A runner slides on a 17.9 mm column and must catch by itself at both ends of its travel. One push of a gloved thumb should free it.

Take the column's axis and the top of the runner's ring as datum. Above the ring is a gap 2.1 mm high, under a circlip, round a 21.9 mm spigot. The spigot has a 5.2 mm slot on the side away from the thumb. There the column has a keyway, 2.6 mm wide and 1 mm deep, with notches through its floor, 4.8 mm wide and 6.4 mm (upper) and 3.2 mm (lower) high; the column's bore has a radius of 7 mm. Under the thumb the ring has a recess 10.4 mm wide, from radius 20.5 mm out to the ring's rim at 25 mm, and 15 mm deep. In it a 4 mm spring pushes outward, 5.5 mm below the datum, with 5.5 to 8 N; its far end is at radius 12.5 mm and it should be 11.5 mm long at rest.

Hanging legs can load the catch with 23 N along the column. Used in rain and dirt; 200 a year.

Thumb and catch are on opposite sides of the column, so one flat gate round the spigot joins them: push one side in, and the other moves out. It is cut by laser from 2 mm stainless 304, which just fills the gap.

The opening is 1.4 mm longer than the spigot is wide, and its two ends are the stops. At rest the tooth reaches 1 mm below the keyway's floor. Pressed, it clears the floor by 0.4 mm but stays in the keyway. The tooth is 2.4 mm wide, with a 5 mm root in the spigot's slot; 23 N bends it with less than 30 MPa.

On the thumb's side a 10 mm tab is bent down by 90°, with a 2 mm inner radius. It reaches 10 mm down, its inner face meets the spring at radius 24 mm, and its outside stands at 26 mm, where a glove can find it.

The part in build123d (millimetres):

```python
"""Latch. Pressing the tab draws the tooth out of the column's notch."""

from build123d import *

fit = 0.1  # play of pilots and slides, on the diameter
column_hole = 18
column_d = column_hole - fit
keyway_depth = 1
spreader_bore = 22
collar_spigot_d = spreader_bore - fit
spreader_h = 10
tab_w, tab_r = 10, 26
latch_t, latch_bend, latch_corner, latch_d, latch_travel = 2, 2, 1.5, 29, 1.4
tooth_w, tooth_root_w, tooth_catch = 2.4, 5, 1  # it catches so far under the keyway's floor
latch_play = 0.2  # of the opening, across the spigot
tab_bend_r = tab_r - latch_t - latch_bend
tab_len = spreader_h - latch_bend


def flange(width, t, radius, angle, length, corner):
    """A bend that starts at x = 0 in a sheet on z = 0, and the leg after it; a positive angle bends up."""
    centre_z, sense = (t + radius, -1) if angle > 0 else (-radius, 1)
    with BuildPart(mode=Mode.PRIVATE) as bent:
        with BuildSketch(Plane.YZ):
            Rectangle(width, t, align=(Align.CENTER, Align.MIN))
        revolve(axis=Axis((0, 0, centre_z), (0, sense, 0)), revolution_arc=abs(angle))
        with BuildSketch(Plane(Pos(0, 0, centre_z) * Rot(0, -angle, 0) * Pos(0, 0, -centre_z))) as leg:
            Rectangle(length, width, align=(Align.MIN, Align.CENTER))
            fillet(leg.vertices().group_by(Axis.X)[-1], corner)
        extrude(amount=t)
    return bent.part


def latch_plan(to_x):
    """The ends of its opening meet the collar's spigot, and are the stops of its travel."""
    with BuildSketch(mode=Mode.PRIVATE) as plan:
        with Locations((latch_travel / 2, 0)):
            Circle(latch_d / 2)
        Rectangle(to_x, tab_w, align=(Align.MIN, Align.CENTER))
        fillet(plan.vertices().filter_by_position(Axis.X, 0, latch_d / 2), latch_corner)
        with Locations((latch_travel / 2, 0)):
            SlotOverall(collar_spigot_d + latch_travel, collar_spigot_d + latch_play, mode=Mode.SUBTRACT)
        with Locations((-column_d / 2, 0)):
            Rectangle((spreader_bore - column_d) / 2 + latch_t / 2, tooth_root_w, align=(Align.MAX, Align.CENTER))
            Rectangle(keyway_depth + tooth_catch, tooth_w, align=(Align.MIN, Align.CENTER))
    return plan.sketch


with BuildPart() as latch:
    extrude(latch_plan(tab_bend_r), amount=latch_t)
    with Locations((tab_bend_r, 0, 0)):
        add(flange(tab_w, latch_t, latch_bend, -90, tab_len, latch_corner))

result = latch.part
```
